An upright panel carries the power distribution of a 24 V combat robot, fused at 60 A. One a year. Measure up from its lower edge, and sideways from the robot's centre line.

- An aluminium angle along the foot of the front, 20 mm high, takes M5 screws at -68 and 40, height 12.
- On the back are two bare copper bars, 54 x 12 mm, centred at -51 and 15, height 57. Each has M4 nylon screws, put in from the front, 14 mm to either side of its middle.
- A cover over both, from -82 to 46, has M4 screws at -18, heights 42 and 60.
- On the front is a circuit board, 56 x 50 mm, centred at 38, height 50, with M3 screws on 47 x 41 mm.
- Leads of up to 5 mm pass through at -72, -30, -18 and -6, height 23.

A pulley turns overhead at height 81.

The copper bars are live and bare, so the panel itself should insulate. In phenolic laminate they can be screwed straight to its face; a metal panel would need an insulator under each bar. The bars' screws must be nylon, since the heads of steel ones would be live on the front.

It is routed from 5 mm sheet. Its width runs from the cover's left edge at -82 to the board's right edge at 66, which makes 148 mm. Its height of 76 mm covers the board, whose top is at 75, and stays 5 mm under the pulley.

All fixings are plain clearance holes, with the threads in nuts or in the copper bars, since threads in laminate would strip. The board's screws fall above and below the bar behind it, so neither fouls the other.

The four lead holes are 8 mm, which lets a 5 mm lead through. Centred on the leads' own height of 23, they would reach down to height 19, 1 mm below the top of the aluminium angle, whose edge can chafe a live lead through to the metal. So the holes sit 3 mm higher, at height 26, which leaves 2 mm of laminate between them and the angle's top. A 5 mm lead has to rise 1.5 mm to pass, and bends that far. The upper corners are rounded to 4 mm.

CAD program (CadQuery, mm):

```python
"""Panel. Its lower edge is y = 0, its front face the top.

BUS_Z, COVER_SCREW_ZS, WIRE_HOLE_Z and BOARD_Z count from the ground, which is FLOOR_Z (20 mm) below that edge.
"""

import cadquery as cq

CLEAR = {3: 3.4, 4: 4.5, 5: 5.5, 6: 6.6, 8: 9}
BASE_Z, BASE_T = 15, 5
FLOOR_Z = BASE_Z + BASE_T
PANEL_X = (-82, 66)
PANEL_H = 76
PANEL_T = 5
PANEL_SCREWS = (-68, 40)
PANEL_SCREW_UP = 12
BUS_XS = (-51, 15)
BUS_Z = 77
BUS_SCREWS = 28
COVER_SCREW_ZS = (62, 80)
COVER_X = sum(BUS_XS) / 2
WIRE_HOLE_XS, WIRE_HOLE_Z, WIRE_HOLE_D = (-72, -30, -18, -6), 46, 8  # their lower edge stays 2 mm above the aluminium angle
BOARD_X = 38
BOARD_Z = 70
BOARD_SCREWS = (47, 41)


def pair(pitch):
    return (-pitch / 2, pitch / 2)


BUS_FIXINGS = [(middle + x, BUS_Z) for middle in BUS_XS for x in pair(BUS_SCREWS)]
COVER_HOLES = [(COVER_X, z) for z in COVER_SCREW_ZS]
PANEL_HOLES = {5: [(x, FLOOR_Z + PANEL_SCREW_UP) for x in PANEL_SCREWS], 4: BUS_FIXINGS + COVER_HOLES,
               3: [(BOARD_X + x, BOARD_Z + z) for x in pair(BOARD_SCREWS[0]) for z in pair(BOARD_SCREWS[1])]}

panel = (
    cq.Workplane("XY")
    .box(PANEL_X[1] - PANEL_X[0], PANEL_H, PANEL_T, centered=False)
    .translate((PANEL_X[0], 0, 0))
    .edges("|Z").edges(">Y").fillet(4)
    .faces(">Z").workplane(origin=(0, 0, PANEL_T)).tag("front")
)
for d, holes in PANEL_HOLES.items():
    panel = (
        panel.workplaneFromTagged("front")
        .pushPoints([(x, z - FLOOR_Z) for x, z in holes])
        .hole(CLEAR[d])
    )
panel = (
    panel.workplaneFromTagged("front")
    .pushPoints([(x, WIRE_HOLE_Z - FLOOR_Z) for x in WIRE_HOLE_XS])
    .hole(WIRE_HOLE_D)
)

result = panel
```
